Design the centre member of a cradle that carries a 61 kg target aircraft. It runs level from a 24 mm round cross tube, taken as datum, to the flat upright front face of a beam, 915 mm behind that tube's axis. The beam is 40 mm high. Two sloping props stand on the member, 275 and 295 mm behind the datum, and together load it with up to 300 N, up or down. Everything is welded into one frame and used outdoors; the yearly need is 4,800.

With 300 N about 285 mm from one end of a 915 mm span, the bending moment is 300 × 285 × 630 / 915 = 59 N m. A 22 x 1.5 mm tube has a section modulus of 464 mm³, so it sees 127 MPa, a little over half of what S235 bears before it yields. That leaves room for rough handling.

The two ends differ because their neighbours do. The front is notched to the 24 mm cross tube; the rear is sawn square and butts on the beam's flat face, well inside its 40 mm height. That makes the piece 903 mm long at the bottom of the notch.

It has no holes: the props are notched to its round surface and welded there. It is sawn from stock tube, notched in a jig and painted with the frame.

The model, in OpenSCAD:

```openscad
// Cradle spine.

$fn = 96;

STAND_FRONT = 600;
STAND_RAIL_D = 24;
STAND_CROSS_D = 22;
STAND_WALL = 1.5;
BEAM_Y = 1530;
BEAM_W = 30;

length = BEAM_Y - BEAM_W / 2 - STAND_FRONT;
eps = 0.1;

// A round tube along X, from the origin.
module tube(d, wall, length) {
    rotate([0, 90, 0])
        difference() {
            cylinder(d = d, h = length);
            translate([0, 0, -eps])
                cylinder(d = d - 2 * wall, h = length + 2 * eps);
        }
}

difference() {
    tube(STAND_CROSS_D, STAND_WALL, length);
    // The notch for the front cross tube.
    rotate([90, 0, 0])
        cylinder(d = STAND_RAIL_D, h = 12 * STAND_CROSS_D, center = true);
}
```
